- One of four upright guides that keep a robot's lifting plate level under an off-centre rack.
- It stands on a 12 mm steel plate, which can take a bored seat up to 40 across and 2 deep, and one M12 screw from below.
- A bronze bush, bore 25 and 80 long, slides on it. It needs 64 mm of travel between its end stops.
- Lower stop: a 4 mm rubber ring round the shaft, up to 40 across. Upper stop: a washer 35 × 4, held by an M8 screw in the shaft's end.
- Bending at the foot: 75 N m while lifting, 150 N m if the robot brakes on a power failure.
- The bush lubricates itself. Indoors. 1,200 a year.

The foot decides this part. Tipping tries to lever the shaft off its plate. On a bare 25 mm end, 150 N m would need about 37 kN of preload, all that an M12 screw of grade 8.8 gives. A 40 mm collar brings that down to 28 kN. It is 8 mm thick, sits in the bored seat to place the shaft, and carries the rubber ring.

The length adds up: 8 collar + 4 ring + 80 bush + 64 travel = 156 mm.

The weakest section is just above the collar, where the M12 thread hollows the shaft: 150 N m / 1,450 mm³ = 103 MPa, moderate for C45. A 1 mm fillet eases the corner.

Shaft and collar are turned from one bar. The running length is induction hardened and ground for the bush. The top has an M8 thread, 19 mm deep.

The part in FreeCAD (millimetres):

```python
"""Guide shaft. z = 0 is the underside of its collar."""

import FreeCAD as App
import Part
from FreeCAD import Vector

FLIP = App.Placement(Vector(0, 0, 0), App.Rotation(Vector(1, 0, 0), 180))
PITCH = {3: 0.5, 4: 0.7, 5: 0.8, 6: 1, 8: 1.25, 10: 1.5, 12: 1.75}
TAP_DRILL = {3: 2.5, 4: 3.3, 5: 4.2, 6: 5, 8: 6.8, 10: 8.5, 12: 10.2}
FIT = 0.04  # comes off a pilot or pin that slides into a bore H7
LEAD_IN = 0.5
SHAFT_THREAD = 19
STROKE = 60
OVERRUN = 2
TRAVEL = STROKE + 2 * OVERRUN
GUIDE_D = 25
COLLAR_D = 40
COLLAR_T = 8
GUIDE_THREAD = 24
SLIDE_L = 80
GUIDE_ROOT = 1
STOP_RING_T = 4
GUIDE_L = COLLAR_T + STOP_RING_T + SLIDE_L + TRAVEL


def tapped(size, depth):
    """A blind thread from z = 0 down, drilled three pitches deeper."""
    drilled = depth + 3 * PITCH[size]
    thread = Part.makeCylinder(size / 2, depth, Vector(0, 0, -depth))
    drill = Part.makeCylinder(TAP_DRILL[size] / 2, drilled, Vector(0, 0, -drilled))
    return thread.fuse(drill).removeSplitter()


def rims(part, *wanted):
    """The round edges of those (diameter, z)."""
    return [
        edge
        for edge in part.Edges
        if isinstance(edge.Curve, Part.Circle)
        and any(abs(2 * edge.Curve.Radius - d) < 0.01 and abs(edge.Curve.Center.z - z) < 0.01 for d, z in wanted)
    ]


shaft = Part.makeCylinder(GUIDE_D / 2, GUIDE_L)
shaft = shaft.fuse(Part.makeCylinder((COLLAR_D - FIT) / 2, COLLAR_T)).removeSplitter()
shaft = shaft.makeFillet(GUIDE_ROOT, rims(shaft, (GUIDE_D, COLLAR_T)))
shaft = shaft.makeChamfer(1, rims(shaft, (GUIDE_D, GUIDE_L)))
shaft = shaft.makeChamfer(LEAD_IN, rims(shaft, (COLLAR_D - FIT, 0)))
for size, depth, end in (
    (8, SHAFT_THREAD, App.Placement(Vector(0, 0, GUIDE_L), App.Rotation())),
    (12, GUIDE_THREAD, FLIP),
):
    shaft = shaft.cut(tapped(size, depth).transformed(end.toMatrix()))

result = shaft
Part.show(result)
```
